We need a hub on which a rover's wheel turns round a fixed housing: 12 a year, for dusty ground.

Measure from the hub's outer end, which bears on the wheel, and count inward. The wheel has a recess there, 56.4 mm across and 2 mm deep. Six M3 screws on a 49 mm circle come through the wheel and reach 5 mm past the datum.

Two ball bearings, 35 x 44 x 5 mm, lie at 0 to 5 mm and at 20 to 25 mm. A spring pushes the outer one inward with 35 N, by its inner ring. The inner end, at 32 mm, is closed by a pressed ring, 46.08 mm across and 3.5 mm wide, with a 3 mm felt ring behind it that should be squeezed to 2.5 mm.

The wheel load is 122 N, acting at 23 mm. In turns the ground adds 15 N sideways at a radius of 122.5 mm.

Two bearing seats, a seal seat and a flange lie on one axis, so this is a turned part, from 6061 tube.

The seats are bored to 43.98 mm, a light press for the 44 mm outer rings. Between them a 41.5 mm bore leaves shoulders 1.2 mm high, which take the spring's push. The load acts 0.5 mm from the middle of the inner bearing, so that one carries nearly all of it. The sideways force puts a further 15 × 122.5/20 = 92 N on each bearing. Round the inner one the wall is 2.5 mm, under a 49 mm outside.

The flange is 56 mm across, to enter the wheel's recess, and 8 mm thick, with six M3 threads right through. Behind it the hub narrows to 45.5 mm. The threads' inner edge lies at a radius of 23 mm and the neck at 22.75, so drill and tap run out freely. The neck's wall is still 2 mm.

The seal seat is 46 mm across and 6 mm deep. Ring and felt together measure 6.5 mm, which gives the squeeze.

The model, in build123d:

```python
"""Wheel hub.

z = 0 is the inner end and z runs outward: the brief's datum, the outer end, lies at z = 32. HUB_Y and INNER_BEARING_Y are distances from the rover's centre plane.
"""

import math
from build123d import *

def polar(radius, angle):
    return radius * math.cos(math.radians(angle)), radius * math.sin(math.radians(angle))


def ring(count, diameter, start=0):
    return [polar(diameter / 2, start + 360 * k / count) for k in range(count)]


DRILL_POINT = 118
GRIP = 0.02
WHEEL_SCREWS = ring(6, 49)
HUB_Y = 178
INNER_BEARING_Y = 185
WHEEL_BEARING = BEARING_BORE, BEARING_D, BEARING_W = 35, 44, 5  # 6707
HUB_D, HUB_L, HUB_FLANGE, HUB_RING, HUB_NECK, SEAL_D = 56, 32, 8, 49, 45.5, 46
HUB_NECK_Z, HUB_SEAL_W = 14, 6
HUB = [(SEAL_D, 0, 0.4), (HUB_RING, 0, 0.5), (HUB_RING, HUB_NECK_Z), (HUB_NECK, HUB_NECK_Z), (HUB_NECK, HUB_L - HUB_FLANGE), (HUB_D, HUB_L - HUB_FLANGE), (HUB_D, HUB_L, 0.5),
       (BEARING_D - GRIP, HUB_L, 0.3), (BEARING_D - GRIP, HUB_L - BEARING_W), (41.5, HUB_L - BEARING_W), (41.5, INNER_BEARING_Y + BEARING_W - HUB_Y),
       (BEARING_D - GRIP, INNER_BEARING_Y + BEARING_W - HUB_Y), (BEARING_D - GRIP, HUB_SEAL_W, 0.3), (SEAL_D, HUB_SEAL_W)]


def outline(corners, plane=Plane.XY):
    """A face through corners (x, y, radius); the radius may be left off."""
    with BuildSketch() as sketch:
        Polygon(*[c[:2] for c in corners], align=None)
        for x, y, *radius in corners:
            if radius:
                fillet(sketch.vertices().sort_by_distance((x, y, 0))[0], radius[0])
    return plane * sketch.sketch.face()


def chamfered(profile):
    """A turned outline as (radius, z), with its chamfers cut."""
    points, cut = [Vector(d / 2, z) for d, z, *_ in profile], []
    for k, (_, _, *size) in enumerate(profile):
        beside = (points[k - 1], points[(k + 1) % len(points)])
        cut += [points[k] + (p - points[k]).normalized() * size[0] for p in beside] if size else [points[k]]
    return [(p.X, p.Y) for p in cut]


def section(profile):
    return outline(chamfered(profile), Plane.XZ)


def on_top(points, z):
    return [Pos(x, y, z) for x, y in points]


def point_length(d):
    return d / 2 / math.tan(math.radians(DRILL_POINT / 2))


def drill(places, d, depth, point=True):
    """Holes from each place down its z, depth deep at full size."""
    tip = point_length(d) * point
    bit = Solid.revolve(outline([(0, 0), (0, -depth - tip), (d / 2, -depth), (d / 2, 0)], Plane.XZ), 360, Axis.Z)
    add([place * bit for place in places], mode=Mode.SUBTRACT)


with BuildPart() as hub:
    revolve(section(HUB), Axis.Z)
    drill(on_top(WHEEL_SCREWS, HUB_L), 3, HUB_FLANGE, point=False)

result = hub.part
```
